- Ties a trumpet's mouthpipe to the side of its middle valve.
- Datum: the crest of the valve housing, an upright cylinder of 22.5 mm diameter.
- The mouthpipe is 13.5 mm in diameter and runs level, square to the housing. Its nearest face is 2 mm from the datum, its axis 8.75 mm.
- On the housing, the straight cylinder extends 9 mm above the pipe's axis and more below.
- Load: the player's little finger pulls 40 N along the pipe and twists the joint by 0.7 Nm about the line through both crests. Assume that this part takes it all.
- Joined after the valve has been brazed and honed, so high heat is ruled out.
- Sweat, lacquer, polish.
- Quantity: 150 a year.

Low heat means soft solder, so the part has to offer area rather than strength. I make it a round post of 13 mm diameter, turned from brass C360 bar, with a cylindrical seat cut across each end.

The seats are at right angles, one for the 22.5 mm housing and one for the 13.5 mm pipe, each with 0.05 mm for solder. Between them 1.9 mm of brass is left at the centre. The post runs 3 mm past the pipe's crest, so it holds about 113 degrees of the pipe and locates it during soldering.

At the housing, 40 N acting 8.75 mm away gives 350 / 215 = 1.6 MPa over the 13 mm round. The twist adds 700 / 431 = 1.6 MPa of shear. Soft solder carries both easily. At 13 mm the post reaches 6.5 mm above the pipe's axis, inside the 9 mm available.

The part in FreeCAD (millimetres):

```python
"""Leadpipe brace."""

import FreeCAD as App
import Part
from FreeCAD import Vector

GAP = 0.05  # solder gap
SIDE = 20
BALUSTER_D = 22.5
LEADPIPE_D = 13.5
LEAD_PAD_D = 13
PAD_WRAP = 3


def seat(d, z, along="x"):
    """The room for a round of diameter d, and its solder, that crosses the z axis at height z."""
    axis = Vector(1, 0, 0) if along == "x" else Vector(0, 1, 0)
    return Part.makeCylinder(d / 2 + GAP, 100, Vector(0, 0, z) - axis * 50, axis)


def make_post(d, h, under, over, along="y"):
    """A round post, h high between the crests of the two rounds that it joins."""
    post = Part.makeCylinder(d / 2, under / 2 + h + min(over / 2, PAD_WRAP), Vector(0, 0, -under / 2))
    return post.cut(seat(under, -under / 2)).cut(seat(over, h + over / 2, along))


result = make_post(LEAD_PAD_D, SIDE - (BALUSTER_D + LEADPIPE_D) / 2, BALUSTER_D, LEADPIPE_D)
Part.show(result)
```
